- Hangs a spray nozzle under a drone's motor and feeds it from a hose.
- Datum: centre of the flat face above, z down. Two M3 screws come through that face at y = ±8.5 mm and reach 8 mm into the part.
- Cooling fins 5 mm high surround the place. They leave a circle of 28 mm, and a lane 18 mm wide toward -x for the hose.
- Hose fitting: G1/8 with O-ring, 13 mm across flats, thread 6 mm long, pointing to -x.
- Nozzle: G1/8 with O-ring, thread 7 mm long, pointing down. Its drip valve, 28 mm across, sticks out toward -x, 18 mm below the nozzle's thread face.
- Flow 0.6 l/min at 3 bar, crop chemicals.
- Load: nozzle and fitting, under 50 g, with vibration.
- 960 a year.

The part is round, has two pipe threads and holds 3 bar of crop chemicals. Acetal bar machines cleanly and doesn't corrode, so I turn it and then mill and tap its side.

The head is 26 mm across, to sit inside the fins, and 20 mm long. A flat at x = -11 gives the fitting's O-ring a plane to seal on. The port's axis is 10 mm down, which puts the fitting in the lane between the fins. Both ports have 8 mm of thread, and a 5 mm bore from below joins them.

The two M3 holes are tapped 9 mm deep. They lie beside the port and leave about 2.8 mm of wall.

Below a 29 mm rim the stem narrows to 18 mm. Its full length is 40 mm, which puts the drip valve about 26 mm below the hose fitting, so the hose can leave and a hand can reach the valve.

CAD program (CadQuery, mm):

```python
"""Nozzle stem. Hangs from z = 0; here z points up, not down as in the brief. G1/8 ports: the hose's at -x, the nozzle's below."""

import math
import cadquery as cq

LEAD_IN = 0.5
TAP_DRILL = {3: 2.5, 4: 3.3, 5: 4.2, 6: 5}
PITCH = {3: 0.5, 4: 0.7, 5: 0.8, 6: 1}
G18 = (9.73, 0.907)
STEM_HEAD_D, STEM_HEAD_L, STEM_RIM_D, STEM_RIM_L, STEM_D, STEM_L = 26, 20, 29, 3, 18, 40
STEM_FLAT, STEM_PORT_Z, STEM_SCREW_Y, STEM_BORE_D, PORT_DEPTH = 11, -10, 8.5, 5, 8


def tan(degrees):
    return math.tan(math.radians(degrees))


def revolved(*profile):
    """A solid turned about z from (radius, z) points."""
    return cq.Workplane("XZ").polyline(profile).close().revolve(360, (0, 0, 0), (0, 1, 0))


BRACKET_THREAD = 8


def tapped(d, depth):
    """A blind tapped hole down from z = 0, with the drill's run-out below it."""
    core, drilled = TAP_DRILL[d] / 2, depth + 4 * PITCH[d]
    return revolved((0, 0), (0, -drilled - core * tan(31)), (core, -drilled), (core, -depth), (d / 2, -depth), (d / 2, 0))


def drilled(d, depth):
    """A blind hole down from z = 0, with the drill's point."""
    return revolved((0, 0), (0, -depth - d / 2 * tan(31)), (d / 2, -depth), (d / 2, 0))


head, rim, stem, core = STEM_HEAD_D / 2, STEM_RIM_D / 2, STEM_D / 2, (G18[0] - G18[1]) / 2
neck = -STEM_HEAD_L - STEM_RIM_L

flat = cq.Workplane("XY").box(head, STEM_HEAD_D, STEM_HEAD_L, centered=(False, True, False))
port = drilled(2 * core, PORT_DEPTH + 2).union(cq.Workplane("XY").circle(G18[0] / 2).extrude(-PORT_DEPTH))
bore = drilled(STEM_BORE_D, STEM_L + STEM_PORT_Z)
screw = tapped(3, BRACKET_THREAD + 1)

result = (
    revolved((0, 0), (0, -STEM_L), (stem - LEAD_IN, -STEM_L), (stem, LEAD_IN - STEM_L), (stem, neck), (rim, neck), (rim, -STEM_HEAD_L), (head, -STEM_HEAD_L), (head, 0))
    .cut(flat.translate((-STEM_FLAT - head, 0, -STEM_HEAD_L)))
    .cut(port.rotate((0, 0, 0), (0, 1, 0), -90).translate((-STEM_FLAT, 0, STEM_PORT_Z)))
    .cut(port.rotate((0, 0, 0), (1, 0, 0), 180).translate((0, 0, -STEM_L)))
    .cut(bore.rotate((0, 0, 0), (1, 0, 0), 180).translate((0, 0, -STEM_L)))
    .cut(screw.translate((0, STEM_SCREW_Y, 0)))
    .cut(screw.translate((0, -STEM_SCREW_Y, 0)))
)
```
